A thin plastic cover over a drone's electronics needs four fixing points, two at the nose and two at the tail. That makes 800 brackets a year.

Take as datum the point level with the body plate's upper face, directly below the cover's fixing and just clear of the cover's inner skin. The plate's edge stops about 2.9 mm inward of it, so the bracket overhangs the plate by that much. The skin rises from there, leaning 3 degrees inward, and should have 0.05 mm of play. An M3 x 8 screw comes in from outside, square to the skin, 8.5 mm above the plate. Through washer and skin it has about 5.3 mm left. A second M3 x 8 comes up through the 2 mm plate, 15.5 mm inward of the datum.

The bracket only holds a light cover in rotor wash, but the cover comes off often for service, and nobody can reach behind it once it is on. It lives in damp air.

Nobody can hold a nut behind the cover, so both threads are in the bracket itself. It is a small angle, milled from aluminium 6061-T6 bar, 10 mm wide.

The outer face leans 3 degrees, like the skin, so the screw pulls the cover flat against it instead of bending it. The upright is 13 mm high and 7 mm thick at its base. The cover's M3 thread runs right through it, about 6.5 mm at that height, so the 5.3 mm of screw is fully engaged.

The foot is 20 mm long and 5 mm high, tapped through for the screw from below. That screw enters by 6 mm and uses the whole thread. A 2.2 mm radius joins foot and upright and suits an ordinary cutter.

Both holes are drilled and tapped in a jig, because they fix where the cover sits. Anodising protects the bracket from damp.

The part in CadQuery (millimetres):

```python
"""Canopy bracket."""

import math
import cadquery as cq

BRACKET_W = 10
BRACKET_L = 20
BRACKET_FOOT = 5
BRACKET_H = 13
BRACKET_T = 7
BRACKET_SCREW_IN = 15.5
CANOPY_SCREW_UP = 8.5
CANOPY_DRAFT = 3
LEAN = math.tan(math.radians(CANOPY_DRAFT))
SCREW_D = 3

SKIRT_WAY = cq.Vector(1, 0, LEAN)  # square to the canopy's skirt
BRACKET_MOUTH = cq.Vector(-CANOPY_SCREW_UP * LEAN, 0, CANOPY_SCREW_UP)
BRACKET_FILLET = 2.2

bracket = (
    cq.Workplane("XZ")
    .polyline([
        (0, 0), (-BRACKET_H * LEAN, BRACKET_H), (-BRACKET_T, BRACKET_H), (-BRACKET_T, BRACKET_FOOT),
        (-BRACKET_L, BRACKET_FOOT), (-BRACKET_L, 0),
    ])
    .close()
    .extrude(BRACKET_W / 2, both=True)
    .edges(cq.selectors.NearestToPointSelector((-BRACKET_T, 0, BRACKET_FOOT)))
    .fillet(BRACKET_FILLET)
)

foot_hole = (
    cq.Workplane("XY", origin=(-BRACKET_SCREW_IN, 0, 0))
    .circle(SCREW_D / 2)
    .extrude(BRACKET_FOOT + 1)
)
canopy_hole = (
    cq.Workplane(cq.Plane(origin=BRACKET_MOUTH, xDir=(0, 1, 0), normal=-SKIRT_WAY))
    .circle(SCREW_D / 2)
    .extrude(BRACKET_T + 1.5)
)

result = bracket.cut(foot_hole).cut(canopy_hole)
```
